- Fixed half of the folding hinge for a drone's nose or tail arm.
- Datum: hinge centre on the arm's axis, distances outward along the arm.
- Frame socket: square, 36.2 mm at the datum, closing 0.6 degrees a side, 54 mm deep. Its underside is cut back 20 mm from the datum for the lugs. Screw holes 44 mm inward: two on top, 14 mm apart, and one underneath on the centreline.
- Arm sleeve: 35.2 mm across; two ears, 27.6 mm over their outer faces, turn on an M6 bolt 24 mm below the axis. It folds 90 degrees down and must stop there.
- Arm tube: 30 mm, bonded in the sleeve from 3 mm out; unfolded, it lies against the root's upper half.
- Lock nut: right-hand 38 × 4 mm thread, 60 degrees, starting 14 mm out. It must grip root and sleeve together; the sleeve leaves the upper half free up to 38 mm out.
- Motor leads with their XT60 plug, 16 × 8 mm, pass through the middle.
- Load: 121 N upward, 434 mm out, for seconds.
- Outdoors, washed daily. 6,000 a year.

The worst moment is 121 × 0.434 = 52.5 N m. If pivot and upper shell carry it alone, about 34 mm apart, the pivot pulls with 1,540 N. Two 4 mm lugs, 18 mm wide round a 6.1 mm hole, leave 95 mm², so they see about 16 MPa. Glass-filled nylon takes that and moulds shank, lugs and thread in one piece.

The shank is a hollow 36 mm square, tapered like its socket with 0.1 mm of play a side, so it slides in easily and cannot turn. Inside, three ribs take the thread-forming screws. A round passage of about 26 mm, and 15 mm of height between the ribs behind it, let the plug through lying flat.

The upper half-shell carries the thread from 14 mm out. Below, a bridge joins the lugs, with its face 6.4 mm beyond the pivot. That is where the sleeve's surface arrives after 90 degrees (24 − 17.6 mm), so the arm hangs on solid material. Shallow pockets lighten the lugs' outer faces. The pivot is drilled in a jig, because both lugs must line up.

CAD program (CadQuery, mm):

```python
"""End root. The origin is the hinge centre; x points outward along the arm and z down, toward the fold."""

import math
import cadquery as cq

DRAFT = 0.6
SHUT_OFF = 4  # lean of an edge at which the halves of a mould shut on each other
WALL = 3
PILOT_29 = 2.3
TUBE_D = 30
PIVOT_OFF = 24
PIVOT_D = 6.1
LUG_R = 9
LUG_T = 4
SHANK = 36
END_SHANK_L = 54
SHANK_R = 5
ROOT_BORE, ROOT_SCREW_X, ROOT_SCREW_Y = 28.4, -44, 7
STOP_Z, GUSSET_X = 44, -19.5
EAR_ROOM_X = LUG_R + 1
EAR_ROOM_Z = 2
LUG_POCKETS, LUG_POCKET_DEEP = [[(-8, 19.5), (-7.5, 24), (-15, 26), (-17, 19.5)], [(-7.4, 26), (-5.4, 29), (-10.6, 38), (-14.4, 28)], [(-3.8, 30.4), (-1, 31.2), (-1, 40), (-9.2, 40)], [(1, 31.2), (4.4, 30), (4.4, 40), (1, 40)]], 1.2
THREAD_D = 38
THREAD_CORE = 35.2
THREAD_PITCH = 4
THREAD_CREST = 1
THREAD_X = 14
ROOT_TURNS = range(4)
SHELL_L = 38
TUBE_X = 3
SIDES = (1, -1)


def tan(angle):
    return math.tan(math.radians(angle))


def rect(x0, x1, y0, y1):
    return [(x0, y0), (x1, y0), (x1, y1), (x0, y1)]


def square(w, h=None, x=0, y=0):
    h = h or w
    return rect(x - w / 2, x + w / 2, y - h / 2, y + h / 2)


def both(points):
    """The points of the left side, then those of the right, in order round an outline."""
    return [*points, *((x, -y) for x, y in reversed(points) if y)]


def pads(outlines, z0, z1, at, r, draft):
    """Counterclockwise outlines with corners of radius r, sketched at z0 and extruded to z1; they narrow by the draft."""
    way = 1 if z1 > z0 else -1
    base = cq.Plane.named(at)
    plane = cq.Plane(base.origin + base.zDir * z0, base.xDir, base.zDir * way)
    sketches = []
    for outline in outlines:
        points = [(x, way * y) for x, y in outline][::way]
        sketches.append(cq.Sketch().polygon([*points, points[0]]).vertices().fillet(r))
    return cq.Workplane(plane).placeSketch(*sketches).extrude(abs(z1 - z0), taper=draft)


def across(outline):
    """An outline in x and z, extruded over the whole width of the root."""
    return cq.Workplane("XZ").polyline(outline).close().extrude(SHANK, both=True)


def lean(high):
    return high * tan(DRAFT)


THREAD_PLANE = cq.Plane.named("YZ", origin=(THREAD_X, 0, 0))


def thread_section(d, width):
    """The lock thread's form, with a flat of this width at the diameter d."""
    foot = THREAD_CORE / 2 - 0.3
    return both([(foot, width / 2 + (d / 2 - foot) * tan(30)), (d / 2, width / 2)])


def thread_ridge(first, last):
    """The thread's ridge, wound right-handed from one number of turns to another."""
    section = thread_section(THREAD_D, THREAD_CREST)
    path = cq.Wire.makeHelix(THREAD_PITCH, (last - first) * THREAD_PITCH, section[0][0])
    ridge = cq.Workplane("XZ").polyline(section).close().sweep(path, isFrenet=True)
    place = cq.Location(THREAD_PLANE) * cq.Location((0, 0, first * THREAD_PITCH), (0, 0, 1), 360 * first)
    return cq.Workplane(obj=ridge.val().moved(place))


def ear_room():
    """The room between a root's lugs for the sleeve's ears; its floor leans, where the mould's halves meet in the bore."""
    half = SHANK / 2 - LUG_T + 0.1
    room = pads([rect(-half, half, -WALL, STOP_Z - LUG_T)], EAR_ROOM_X, -EAR_ROOM_X, "YZ", 2, DRAFT)
    end = EAR_ROOM_X + 1
    rise = end * tan(SHUT_OFF)
    return room.intersect(across([(-end, EAR_ROOM_Z + rise), (end, EAR_ROOM_Z - rise), (end, STOP_Z), (-end, STOP_Z)]))


length = END_SHANK_L

r, bore, core = SHANK / 2, SHANK - 2 * LUG_T, THREAD_CORE / 2
rest = PIVOT_OFF - core

# the threaded half shell, a profile of (x, radius) about the arm's axis
root = (
    cq.Workplane("XY")
    .polyline([(0, TUBE_D / 2), (0, r - 0.1), (THREAD_X - 2.4, r - 0.1), (THREAD_X - 2.2, r + 3), (THREAD_X - 0.03, r + 3), (THREAD_X, core), (SHELL_L - 5, core),
               (SHELL_L, core - 0.6), (SHELL_L, TUBE_D / 2 + 0.36), (TUBE_X + 1, TUBE_D / 2)])
    .close()
    .revolve(360, (0, 0, 0), (1, 0, 0))
)
for k in ROOT_TURNS:
    root = root.union(thread_ridge(k + 0.47, k + 1.03), clean=False)
root = root.cut(across([(0, -0.1), (SHELL_L + 1, -0.6), (SHELL_L + 1, SHANK), (0, SHANK)]))

# the shank
root = root.union(pads([square(SHANK)], 0, -length, "YZ", SHANK_R, DRAFT))
root = root.faces("<X").edges().chamfer(0.8)

# the lugs, with their stop and gussets
lugs = (
    cq.Workplane("XZ")
    .center(0, PIVOT_OFF)
    .circle(LUG_R)
    .extrude(SHANK, both=True)
    .union(across(rect(-LUG_R, 0, r - SHANK_R - 1, PIVOT_OFF)))
    .union(across([(GUSSET_X, r - SHANK_R - 1), (0, r - SHANK_R - 1), (0, PIVOT_OFF), (rest, PIVOT_OFF), (rest, STOP_Z - 0.1), (0, STOP_Z), (-11, STOP_Z - 0.2), (GUSSET_X, r + 1)]))
    .cut(pads([rect(-bore / 2 - 0.1, bore / 2 + 0.1, 2, STOP_Z - LUG_T)], GUSSET_X - 1, -LUG_R - 1, "YZ", 2, DRAFT))
    .intersect(cq.Workplane("XY").polyline(both([(x, r - lean(abs(x))) for x in (-24, 0, 24)])).close().extrude(STOP_Z + 1))
)
root = root.union(lugs)

# the bore, and the round opening through its end wall
root = root.cut(pads([square(ROOT_BORE)], -length, -WALL, "YZ", 2, DRAFT))
opening = cq.Workplane(cq.Plane((0.5, 0, 0), (0, 1, 0), (-1, 0, 0))).circle((bore - 1.4) / 2).extrude(WALL + 1.5, taper=2)
root = root.cut(opening)

# ribs that take the three screws
root = root.union(pads([square(6.1, 8, y, z) for y, z in ((ROOT_SCREW_Y, -11.6), (-ROOT_SCREW_Y, -11.6), (0, 11.6))], -WALL, 3 - length, "YZ", 1, 0.5))
for side in SIDES:
    root = root.cut(pads(LUG_POCKETS, side * (r + 0.1), side * (r - LUG_POCKET_DEEP), "XZ", 0.6, 2))

root = root.cut(ear_room())

# the pivot's hole and the screws' pilot holes
root = root.cut(cq.Workplane("XZ").center(0, PIVOT_OFF).circle(PIVOT_D / 2).extrude(SHANK, both=True))
root = root.cut(cq.Workplane("XY").pushPoints(both([(ROOT_SCREW_X, ROOT_SCREW_Y)])).circle(PILOT_29 / 2).extrude(-SHANK))
root = root.cut(cq.Workplane("XY").center(ROOT_SCREW_X, 0).circle(PILOT_29 / 2).extrude(SHANK))

result = root
```
